This lid closes an underwater motor box and carries the pump. It is tried at 100 kPa outside pressure in sea water; 200 a year.

Datum: pump axis on the lid's underside, X forward. The moulded box wall runs from x −72 to 31 and y ±134, corner radius 12. Outside it, an 11 mm rim holds a seal cord and pilots for 4.2 mm screws, true to about 0.3 mm, at (−78.5 and 37.5, ±45 and ±90), (−73.1 and 32.1, ±135.1) and (−34, ±140.5).

On top stands the pump: 84 mm foot, 29.9 mm spigot reaching 3 mm down, and four M4 threads on a 22 mm radius at 45 degrees, screwed from below. Its 7 mm lead holes are at (−24, 0) and (0, 24). A 65 x 2 O-ring seals it. Four sockets screw in from above, M12 x 1.5, at x −58, y ±11 and ±33. Each brings a 12 x 1.5 O-ring in a groove under its 18 mm hexagon, which seals on the lid's flat top.

The lid must stay flat on its seals and hold threads, so it is 5 mm 6061 plate, laser-cut, then milled and anodised against the sea. Taken as a strip 103 mm wide, it sees 0.75 x 0.1 x 103² / 5² = 32 MPa at the trial, far below yield.

The outline follows the rim, 125 x 290 mm. Its 14 screw holes are 5 mm, which gives the 4.2 mm screws 0.4 mm each way for the moulding's error. The sea presses the lid on, so the screws have only to close the cord and hold the pump's weight.

A 30 mm hole centres the pump. Around it, a groove 1.5 mm deep, from 64 to 69.3 mm across, squeezes the 2 mm ring by a quarter. The pump's screws and lead holes all lie inside that ring, in the dry, and need no seals of their own. The sockets thread straight into the plate.

CAD program (OpenSCAD, mm):

```openscad
// Box lid.

$fn = 96;

eps = 0.01;
clear_m4 = 4.5;
wide_m4 = 5;  // takes up the shrinkage between the far screws of a moulding
ring_groove = 2.65;  // for O-rings of 2 mm cord
ring_depth = 1.5;
box_x = [-72, 31];
box_y = 134;
box_corner = 12;
rim = 11;
lid_thick = 5;
bulkheads = [for (y = [-33, -11, 11, 33]) [-58, y]];
bulkhead_thread = 12;  // bulkhead sockets M12 x 1.5
can_spigot = 30;
can_screw_r = 22;
lid_ring_d = 64;
wire_holes = [[-24, 0], [0, 24]];
wire_hole_d = 7;

// Evenly spaced places round the origin.
function circle_of(radius, count, start = 0) =
    [for (k = [0 : count - 1]) let (a = start + 360 * k / count) radius * [cos(a), sin(a)]];

sides = [-1, 1];
out = rim - 4.5;
corner = (box_corner + out) / sqrt(2);
lid_screws = concat(
    [for (i = [0, 1], y = [-90, -45, 45, 90]) [box_x[i] + sides[i] * out, y]],
    [for (i = [0, 1], side = sides)
        [box_x[i] - sides[i] * (box_corner - corner), side * (box_y - box_corner + corner)]],
    [for (side = sides) [-34, side * (box_y + out)]]
);

can_screws = circle_of(can_screw_r, 4, 45);

// A rounded rectangle about the centre plane.
module pad(x0, x1, half_y, radius, grow = 0) {
    offset(r = radius + grow)
        translate([x0 + radius, -half_y + radius])
            square([x1 - x0 - 2 * radius, 2 * (half_y - radius)]);
}

module box_plan(grow) {
    pad(box_x[0], box_x[1], box_y, box_corner, grow);
}

module holes(d, places) {
    for (p = places)
        translate([p[0], p[1], -eps])
            cylinder(d = d, h = lid_thick + 2 * eps);
}

difference() {
    linear_extrude(lid_thick) box_plan(rim);

    holes(wide_m4, lid_screws);
    holes(clear_m4, can_screws);
    holes(bulkhead_thread, bulkheads);
    holes(wire_hole_d, wire_holes);
    holes(can_spigot, [[0, 0]]);

    rotate_extrude()
        translate([lid_ring_d / 2, lid_thick - ring_depth])
            square([ring_groove, ring_depth + eps]);
}
```
